- Gives grip to a driven wheel of a 78 g cat toy on hard floors and flat carpet.
- Mates with a rigid rim 20 mm across and 5 mm wide. A bead in the middle is 0.4 mm high and 1.8 mm wide at its foot, with 45° flanks.
- The toy's belly lies 8.5 mm below the axle and must clear the floor by at least 3 mm.
- Room: a wall stands 12.8 mm ahead of the axle, and the slot in the belly is 6.6 mm wide.
- Each wheel carries about 0.26 N in running and up to 40 N under a leaning hand. Friction of about 0.8 is wanted.
- It must stay on without glue.
- Needed: 400,000 a year.

Belly clearance asks for a radius of at least 11.5 mm and the wall allows 12.8 mm. The tyre is moulded at 24 mm diameter, which leaves room for the slight swell when it is stretched on.

It holds by stretch and shape. The bore is moulded at 19.2 mm, 4 % under the rim, and a groove takes the bead. TPE gives the grip, stretches over the bead in assembly, and can be injection moulded with the groove stripped off a solid core.

At 5 mm wide it has 0.8 mm to each side of the slot. The outer shoulders are rounded to 0.8 mm. Thirty-six shallow cross grooves, 0.25 mm deep, form the tread. About 2 mm of material remains over the bead.

The part in build123d (millimetres):

```python
"""Tyre."""

from build123d import *

WHEEL_D = 24
WHEEL_W = 5
HUB_D = 20
BEAD_H, BEAD_W, TYRE_STRETCH = 0.4, 1.8, 0.04  # tyres are moulded 4 % under their hubs, and drawn without the swell that this gives
TREADS, TREAD_D, TYRE_SHOULDER = 36, 0.7, 0.8


def bead_profile(r):
    return [(r, -BEAD_W / 2), (r + BEAD_H, BEAD_H - BEAD_W / 2), (r + BEAD_H, BEAD_W / 2 - BEAD_H), (r, BEAD_W / 2)]


def grooved_ring(d, hub_d, width):
    r, half = hub_d * (1 - TYRE_STRETCH) / 2, width / 2
    with BuildPart() as ring:
        with BuildSketch(Plane.XZ) as section:
            Polygon((r, -half), (d / 2, -half), (d / 2, half), (r, half), *bead_profile(r)[::-1], align=None)
            fillet(section.vertices().group_by(Axis.X)[-1], TYRE_SHOULDER)
        revolve()
    return ring.part


with BuildPart() as tyre:
    add(grooved_ring(WHEEL_D, HUB_D, WHEEL_W))
    with PolarLocations(WHEEL_D / 2 + 0.1, TREADS):
        Cylinder(TREAD_D / 2, WHEEL_W + 1, mode=Mode.SUBTRACT)

result = tyre.part
```
